Design the gear-side housing half of a toy's walking clockwork, 50,000 a year. Origin: winding axis at the rim; x fore-and-aft, y up, z outward (mm).

- Shafts run through at (0, 0), 1.8 diameter, and (0, 11.2), 1.2.
- Pins of 1.0 end at z = 6.3 ± 0.25, at (-3.91, 17.71), (2.43, 20.15), (7.36, 19.28).
- Wheels sweep x ±10, y -10 to 24.2, up to z 5.75.
- A 1.1 partition closes the rim; its pegs, 1.4 × 2.2, enter at (±11.8, 0.35) and (0, 32).
- The other half's spring loops catch here at x ±11.5, y 11; openings 4.4 wide, ending at z 5.7.
- A leg's 2.5 slot slides on a guide at (0, 32), z 7.6 to 9.1.
- A 2.5 thick floor, opening x ±11.475, rests at y -3.9; a retainer, opening x ±9.075, at y 23.3.

Leaning on the knob puts 26 N on the winding bearing. A hand that presses the toy down on one foot puts 34 N on the crank bearing.

One shell has to be bearing plate, gear cover and mounting frame, which suits injection moulding. ABS is tough enough for the snaps.

The tray is 7 mm deep with 1.1 mm walls and 1° of draft. Its outline does the mounting: a round belly of 11.4 mm radius, a 2.65 mm groove for the floor between sill and lug, a ledge for the retainer, and a slim tower up to the guide.

The guide pin is 2.4 mm thick and rises from a 3.4 mm shoulder, which keeps the leg off the case and upright.

Both shafts run in plain holes with 0.06 to 0.07 mm of play. The winding bearing has 0.8 mm of full bore: 26/(1.8 × 0.8) = 18 MPa. The crank's sees 34/(1.2 × 0.8) = 35 MPa. That is close to the 40 MPa or so at which ABS yields, but it lasts only while a hand presses.

Coned cups, 0.7 mm deep, catch the pins at any length within tolerance.

On each side a ramp, 4 mm wide, rises by 0.65 mm over 5.6 mm and ends in a square face, so the loops ride up and lock.

CAD program (CadQuery, mm):

```python
"""Gear case."""

import math
import cadquery as cq

PLY = 2.5
SLOT = PLY + 0.15  # the floor's groove; it takes the thickest sheet
LEAD = 0.3  # lead-in of the guide pin, peg holes and bores
TORSO_Z = 13
FLOOR_Z = 1.1
RETAINER_Z = 28.3
WIND_Z = 18
WIND_D = 1.8
CRANK_D = 1.2
PIN_D = 1
RUN, WIND_RUN = 0.06, 0.07  # of the gear train's bearings; core pins are sized by trial shots, to 0.02
DRAFT, FINE_DRAFT = 1, 0.6
CASE_X, WALL = 6.5, 1.1
PARTITION_X = -1.6
PARTITION_T = 1.1
GEAR_RIM_X = PARTITION_X + PARTITION_T
PIN_CUP_L = 0.7  # in the gear case; it traps a pin of 9.75 to 10.25
BELLY_R, CASE_NECK, CASE_CORNER = 11.4, 9, 0.8
SILL = TORSO_Z - WIND_Z + FLOOR_Z  # carries the floor, and with it the torso
LOW_LEDGE = SILL + SLOT  # the floor lies in the groove between the two
HIGH_LEDGE = TORSO_Z - WIND_Z + RETAINER_Z  # under the retainer
CASE_TOP = HIGH_LEDGE + PLY
LUG_REACH, LUG_H, SILL_H, SILL_CORNER = 13.3, 3.2, 1.4, 0.5  # low ledges and sills
TOWER_R, GUIDE_RISE, GUIDE_D = 1.9, 32, 2.4  # the legs' guide pins stand on a tower
GUIDE_SHOULDER_D, GUIDE_SHOULDER_L = 3.4, 0.5  # keeps a leg upright
ROOM_R, ROOM_CORNER = BELLY_R - WALL, 0.5
PEG_D = 1.4
PEG_PLAY = 0.12
PEGS = [(side * (ROOM_R + LUG_REACH) / 2, LOW_LEDGE + LUG_H / 2) for side in (-1, 1)] + [(0, GUIDE_RISE)]
CATCH_RISE = 11
RAMP_W, RAMP_L, RAMP_H = 4, 5.6, 0.65
MODULE = 0.4
PINION_TEETH, MAIN_TEETH, CRANK_TEETH, THIRD_TEETH = 8, 48, 30, 26
THIRD_BEARING, ESCAPE_BEARING, PALLET_BEARING = 121, 21, -10  # each from the axis before it
PALLET_REACH = 5
FLANGE_X = 8.9


def polar(r, angle, centre=(0, 0)):
    return (centre[0] + r * math.cos(math.radians(angle)), centre[1] + r * math.sin(math.radians(angle)))


def centre_distance(teeth, other_teeth):
    return MODULE * (teeth + other_teeth) / 2


CRANK_RISE = centre_distance(MAIN_TEETH, PINION_TEETH)
MAIN_AT, CRANK_AT, GUIDE_AT = (0, 0), (0, CRANK_RISE), (0, GUIDE_RISE)
THIRD_AT = polar(centre_distance(CRANK_TEETH, PINION_TEETH), THIRD_BEARING, CRANK_AT)
ESCAPE_AT = polar(centre_distance(THIRD_TEETH, PINION_TEETH), ESCAPE_BEARING, THIRD_AT)
PALLET_AT = polar(PALLET_REACH, PALLET_BEARING, ESCAPE_AT)
PINS = [THIRD_AT, ESCAPE_AT, PALLET_AT]


def case_body(depth):
    """A round belly, a body with a groove for the floor and ledges for the retainer, a neck, and the tower."""
    body = cq.Workplane().circle(BELLY_R).extrude(depth, taper=DRAFT)
    for half_w, low, high, corner in (
        (LUG_REACH, LOW_LEDGE, LOW_LEDGE + LUG_H, CASE_CORNER),
        (BELLY_R, SILL - SILL_H, HIGH_LEDGE, CASE_CORNER),
        (CASE_NECK, 0, CASE_TOP, CASE_CORNER),
        (LUG_REACH, SILL - SILL_H, SILL, SILL_CORNER),
    ):
        outline = (
            cq.Sketch()
            .push([(0, (low + high) / 2)])
            .rect(2 * half_w, high - low)
            .reset()
            .vertices()
            .fillet(corner)
        )
        body = body.union(cq.Workplane().placeSketch(outline).extrude(depth, taper=DRAFT))
    tower = (
        cq.Workplane()
        .center(0, GUIDE_RISE / 2)
        .slot2D(GUIDE_RISE + 2 * TOWER_R, 2 * TOWER_R, 90)
        .extrude(depth, taper=DRAFT)
    )
    return body.union(tower)


def case_room(height):
    """Inside the walls, with a channel up the tower."""
    side = [
        (ROOM_R, 0),
        (ROOM_R, HIGH_LEDGE - WALL),
        (CASE_NECK - WALL, HIGH_LEDGE - WALL),
        (CASE_NECK - WALL, CASE_TOP - WALL),
        (TOWER_R - WALL, CASE_TOP - WALL),
        (TOWER_R - WALL, GUIDE_RISE - TOWER_R),
    ]
    wire = (
        cq.Workplane()
        .polyline(side + [(-x, y) for x, y in reversed(side)])
        .threePointArc((0, -ROOM_R), (ROOM_R, 0))
        .wire()
        .val()
    )
    room = cq.Sketch().face(wire).vertices("not <Y").fillet(ROOM_CORNER)
    return cq.Workplane().placeSketch(room).extrude(height, taper=DRAFT)


def bore(diameter, depth):
    """A hole from z = 0 upward, with a lead-in at its mouth."""
    r = diameter / 2
    return (
        cq.Workplane("XZ")
        .polyline([(0, 0), (r + LEAD, 0), (r, LEAD), (r, depth), (0, depth)])
        .close()
        .revolve(360, (0, 0), (0, 1))
    )


def tray(depth):
    """A case half from its rim at z = 0, with the bearings of both shafts and a leg's guide pin."""
    case = case_body(depth).cut(case_room(depth - WALL))
    shoulder = cq.Workplane(origin=(*GUIDE_AT, depth)).circle(GUIDE_SHOULDER_D / 2).extrude(GUIDE_SHOULDER_L)
    guide = (
        cq.Workplane(origin=(*GUIDE_AT, depth))
        .circle(GUIDE_D / 2)
        .extrude(FLANGE_X - CASE_X)
        .faces(">Z")
        .edges()
        .chamfer(LEAD)
    )
    case = case.union(shoulder.union(guide))
    for at, bearing in ((MAIN_AT, WIND_D + WIND_RUN), (CRANK_AT, CRANK_D + RUN)):
        case = case.cut(bore(bearing, WALL).translate((*at, depth - WALL)))
    peg_holes = cq.Workplane().pushPoints(PEGS).circle((PEG_D + PEG_PLAY) / 2).extrude(depth - WALL, taper=FINE_DRAFT)
    lead_ins = cq.Workplane().pushPoints(PEGS).circle(PEG_D / 2 + LEAD).extrude(LEAD, taper=45)
    return case.cut(peg_holes).cut(lead_ins)


def catch_ramp():
    """On the +x wall: it rises from the rim and ends in a square catch face."""
    low, high = BELLY_R - WALL / 2, BELLY_R + WALL
    block = (
        cq.Workplane()
        .center((low + high) / 2, CATCH_RISE)
        .rect(high - low, RAMP_W)
        .extrude(RAMP_L, taper=FINE_DRAFT)
    )
    wedge = (
        cq.Workplane("XZ")
        .polyline([(ROOM_R, 0), (BELLY_R, 0), (BELLY_R + RAMP_H, RAMP_L), (ROOM_R, RAMP_L)])
        .close()
        .extrude(CATCH_RISE + RAMP_W, both=True)
    )
    return block.intersect(wedge)


depth = CASE_X - GEAR_RIM_X
ramp = catch_ramp()
case = tray(depth).union(ramp).union(ramp.mirror("YZ"))
for at in PINS:
    case = case.cut(bore(PIN_D + RUN, PIN_CUP_L).translate((*at, depth - WALL)))

result = case
```
